Design the side rail that holds one side of a disk drive and carries the tray's handle pivot. In mm: x across, y rearward from the tray's face, z from mid-height.

- Drive's side: x -51. Bay wall: x -52.6. Connector end: y 173.5.
- Front plate: flanges' inner faces at z ±12.74; 2.4 rivets at (-47.2, 14.4).
- Pivot pin at (-49.3, 9.6): 1.9 thick through the upper flange, 2.5 through the lower. Each end brings up to 136 N, shared with the flange.
- Handle hubs fill z ±11.5 at the pin; claws swing out at z ±3.4 to 6.2, up to y 20.
- 6-32 screws, heads 6.2 x 0.8: y 43.4 and 145, z ±6.35.
- M3 screws, heads 5.5 x 0.8: y 82.9 and 159.5, z 9.7.
- An adapter's dimple, 5.2 wide, enters at (y 43.4, z -6.35).

The rail slides along the bay wall at each swap. We need 200,000 a year.

Between drive and bay wall there is 1.6 mm. Galvanised steel of 0.91 mm, from a progressive die, leaves room for a 0.5 mm rib about 145 mm long, on which the rail slides. Its crest stays 0.2 mm off the wall.

Tabs at the front fold inward under the plate's flanges and take the rivets. Ears on the same levels run forward to the pin, with a 2.0 mm hole above and 2.6 mm below. Two slots, open to the front and ending at y 20.2, let the claws through with 0.3 mm above and below.

The screw holes are countersunk to the heads' own widths, so the 0.8 mm heads lie flush within the sheet. The lower front hole is opened to 5.4 mm for the dimple. Two humps in the upper edge carry the M3 holes.

The slots weaken the root. The lower tab therefore runs on as a lip to y 24.5, and two short ribs cross the root. Without a drive the long rail is still easy to bend sideways.

The part in FreeCAD (millimetres):

```python
"""Pivot rail."""

import math

import FreeCAD as App
import Part
from FreeCAD import Vector

DRIVE_END, BASE_Z = 173.5, 12.7
BIG_Y = (DRIVE_END - 130.1, DRIVE_END - 28.5)
BIG_Z = BASE_Z - 6.35
SMALL_Y = (DRIVE_END - 90.6, DRIVE_END - 14)
SMALL_Z = BASE_Z - 3
HALF_H = 13.75
SEAM_Y = 9.6
T = 0.91
BEND_R = 0.8
FOIL = 0.1
PLATE_Z = HALF_H - FOIL
SEAT_Z = PLATE_Z - 2 * T
FLANGE_X, SHIELD_X = 52.4, -0.7
RIVET_PITCH = 93
RIVET_Y = 14.4
RIVET_HOLE = 2.5
FINGERS = 8
FINGER_PITCH = 11.25
RAIL_X = 51
TAB_END = 17.2
RAIL_NOSE = 12.6
TAB_X0 = SHIELD_X - (FINGERS - 1) / 2 * FINGER_PITCH - 3.4
BIG_HOLE, BIG_SINK, SMALL_HOLE, SMALL_SINK = 4.9, 6.2, 4.2, 5.5  # the sinks are as wide as the screws' heads
DETENT_HOLE = 5.4  # the pivot rail's lower front hole clears the adapter's dimple in use
LIP_X, LIP_END = -48.3, 24.5  # the pivot rail's lower tab runs on as a lip that stiffens its root
PIVOT_RAIL = [(RAIL_NOSE, -14), (LIP_END, -14), (LIP_END, -10.8), (26, -10.8), (28, -13), (60, -13), (170, -10.5), (171, -3.5), (174, -2.5),
              (174, 2), (171, 3), (174, 5), (173, 8), (165, 10), (162, 13.2), (157, 13.2), (154, 10.5), (90, 10.5), (86, 13.2), (19, 13.2),
              (18.5, 10.8), (TAB_END, 10.8), (TAB_END, 14), (RAIL_NOSE, 14)]  # its two humps carry the SFF-8201 holes
PIVOT_RAIL_HOLES = {(y, z): BIG_HOLE for y in BIG_Y for z in (BIG_Z, -BIG_Z)}  # the lower two take the stowed adapter
PIVOT_RAIL_HOLES[BIG_Y[0], -BIG_Z] = DETENT_HOLE
RIB_H, RIB_R = 0.5, 0.6
RIBS = [(88, 0, 145, 2.7), (27, 8.6, 23, 1.6), (27, -8.6, 23, 1.6)]  # y, z, length, width: one to slide on, two across the root
PIVOT_X = -49.3
PIN_D = 2.5
PIN_TAIL = 1.9
PIN_PLAY = 0.1
EAR = 3.5
PIVOT = (PIVOT_X, SEAM_Y)
PIN_ENDS = {1: PIN_TAIL + PIN_PLAY, -1: PIN_D + PIN_PLAY}  # hole above and below
CLAW_Z0 = 3.4
CLAW_Z1 = 6.2
CLAW_GAP = 0.3
CLAW_WINDOW = 20.2

x, root, ear_x, ear_y = -RAIL_X - T, RIVET_Y + 2, BEND_R - RAIL_X, RAIL_NOSE - BEND_R


def pad(points, depth, r):
    """Extrudes an outline with corners of radius r."""
    arcs = []
    for before, corner, after in zip(points[-1:] + points[:-1], points, points[1:] + points[:1]):
        a = (before - corner).normalize()
        b = (after - corner).normalize()
        half = a.getAngle(b) / 2
        reach = r / math.tan(half)
        middle = corner + (a + b).normalize() * (r / math.sin(half) - r)
        arcs.append(Part.Arc(corner + a * reach, middle, corner + b * reach).toShape())
    edges = []
    for arc, following in zip(arcs, arcs[1:] + arcs[:1]):
        edges += [arc, Part.makeLine(arc.Vertexes[-1].Point, following.Vertexes[0].Point)]
    return Part.Face(Part.Wire(edges)).extrude(depth)


def rectangle(x, y, z, length, width):
    """The corners of an upright rectangle around the given centre."""
    return [Vector(x, y + i * length / 2, z + j * width / 2) for i, j in ((-1, -1), (1, -1), (1, 1), (-1, 1))]


def strip(y0, y1, end):
    """The lower half of a bent strip, from the rail's middle to the end of its tab."""
    bend = Vector(ear_x, y0, BEND_R - SEAT_Z)
    diagonal = Vector(-1, 0, -1).normalize()
    inner = [Vector(-RAIL_X, y0, BEND_R - SEAT_Z), bend + diagonal * BEND_R, Vector(ear_x, y0, -SEAT_Z)]
    outer = [Vector(ear_x, y0, -SEAT_Z - T), bend + diagonal * (BEND_R + T), Vector(x, y0, BEND_R - SEAT_Z)]
    tab = Part.makePolygon([inner[-1], Vector(end, y0, -SEAT_Z), Vector(end, y0, -SEAT_Z - T), outer[0]])
    side = Part.makePolygon([outer[-1], Vector(x, y0, 0), Vector(-RAIL_X, y0, 0), inner[0]])
    outline = Part.Wire([Part.Arc(*inner).toShape(), *tab.Edges, Part.Arc(*outer).toShape(), *side.Edges])
    return Part.Face(outline).extrude(Vector(0, y1 - y0, 0))


def rib(face, y, z, length, width):
    """A rib with sloping sides, standing outwards from the given face and rooted as deep behind it."""
    outline = rectangle(face + RIB_H, y, z, length + 2 * RIB_H, width + 2 * RIB_H)
    block = pad(outline, Vector(-2 * RIB_H, 0, 0), RIB_R + RIB_H)
    return block.makeChamfer(RIB_H, [e for e in block.Edges if e.BoundBox.XMax < face - RIB_H + 0.01])


ear = [(-FLANGE_X, SEAM_Y - EAR), (PIVOT_X + 0.6, SEAM_Y - EAR), (PIVOT_X + 3.8, SEAM_Y),
       (PIVOT_X + 3.8, root), (ear_x, root), (ear_x, ear_y), (-FLANGE_X, ear_y)]

rail = strip(RAIL_NOSE, TAB_END, TAB_X0)
rail = rail.makeFillet(
    0.8, [e for e in rail.Edges if e.BoundBox.XMin > TAB_X0 - 0.01 and e.BoundBox.YLength < 0.01]
)
rail = rail.fuse(rail.mirror(Vector(0, 0, 0), Vector(0, 0, 1)))
rail = rail.fuse(strip(TAB_END, LIP_END, LIP_X))
for y, z in ((TAB_END, 0), (LIP_END, -HALF_H)):
    rail = rail.fuse(Part.makeBox(T, DRIVE_END + 1 - y, HALF_H, Vector(x, y, z)))
rail = rail.common(pad([Vector(x, y, z) for y, z in PIVOT_RAIL], Vector(12, 0, 0), 0.4))

for y, z, length, width in RIBS:
    rail = rail.fuse(rib(x, y, z, length, width)).cut(rib(x + T, y, z, length, width))

# an ear for the pivot pin and a window for the claw
for way, hole in PIN_ENDS.items():
    pin_hole = Part.makeCylinder(hole / 2, T, Vector(*PIVOT, way * SEAT_Z), Vector(0, 0, way))
    rail = rail.fuse(pad([Vector(*point, way * SEAT_Z) for point in ear], Vector(0, 0, way * T), 0.4)).cut(pin_hole)
    window = rectangle(
        x, (SEAM_Y + CLAW_WINDOW) / 2, way * (CLAW_Z0 + CLAW_Z1) / 2,
        CLAW_WINDOW - SEAM_Y, CLAW_Z1 - CLAW_Z0 + 2 * CLAW_GAP,
    )
    rail = rail.cut(pad(window, Vector(T, 0, 0), 0.8))

rail = rail.cut(
    Part.makeCylinder(RIVET_HOLE / 2, 2 * HALF_H, Vector(SHIELD_X - RIVET_PITCH / 2, RIVET_Y, -HALF_H))
)

screws = [(y, z, hole, BIG_SINK) for (y, z), hole in PIVOT_RAIL_HOLES.items()]
screws += [(y, SMALL_Z, SMALL_HOLE, SMALL_SINK) for y in SMALL_Y]
for y, z, hole, sink in screws:
    centre, inwards = Vector(x, y, z), Vector(1, 0, 0)
    rail = rail.cut(Part.makeCylinder(hole / 2, 2 * T, centre, inwards))
    rail = rail.cut(Part.makeCone(sink / 2, 0, sink / 2, centre, inwards))

result = rail.removeSplitter()
Part.show(result)
```
